- The bar that drops into notches in a deck chair's seat rails and so sets its recline.
- Datum: mid-length. Two arms carry the bar, with inner faces 266 mm to either side. Each has a blind socket, 20 mm across and 15 mm deep, with a 3.8 mm countersunk hole through the 5 mm floor.
- It rests on two wooden rails 20 mm wide, centred 231 mm to either side, in round seats of 20.5 mm diameter.
- Each arm pushes with up to 780 N.
- It is slid and snapped into place by hand, and lives outdoors.
- 20,000 a year.

Between the middle of a rail and the middle of a socket there are 42.5 mm. If the sockets gave no help, 780 N there would bend the bar with 33 N m. A straight-grained acacia dowel of 19.9 mm has a modulus of 774 mm³ and sees 43 MPa, about half its strength. That diameter also leaves 0.1 mm for glue in the sockets and turns freely into the seats.

The bar is 562 mm long, so it reaches the floor of both sockets and sets the distance between the arms. A 3.5 x 30 mm screw through each floor draws it tight and holds it if the glue fails. The screw goes 25 mm into the end grain, for which I drill a 2.5 mm pilot hole, 27 mm deep. A 1 mm chamfer starts the ends in their sockets.

The model, in CadQuery:

```python
"""Prop bar."""

import cadquery as cq

RAIL_T = 20
SEAT_SPAN = 442
WASHER_T = 2
GAP = WASHER_T + 0.5  # between nested rails; the running play makes the chair 572 wide
BACK_SPAN = SEAT_SPAN + 2 * (RAIL_T + GAP)
PROP_SPAN = BACK_SPAN + 2 * (RAIL_T + GAP)
MORTISE_DEEP = 15
DOWEL_PLAY = 0.1
PROP_BAR_D, DOWEL_CHAMFER = 20, 1
PROP_BAR_L = PROP_SPAN + 2 * MORTISE_DEEP  # it seats on the floors of its sockets
PROP_PILOT_DEEP = 27
PILOT_D = 2.5


def dowel(diameter, length):
    return (
        cq.Workplane("XY")
        .circle(diameter / 2)
        .extrude(length / 2, both=True)
        .edges("%CIRCLE")
        .chamfer(DOWEL_CHAMFER)
    )


bar = dowel(PROP_BAR_D - DOWEL_PLAY, PROP_BAR_L)
for end in (">Z", "<Z"):
    bar = bar.faces(end).workplane(origin=(0, 0, 0)).hole(PILOT_D, PROP_PILOT_DEEP)

result = bar
```
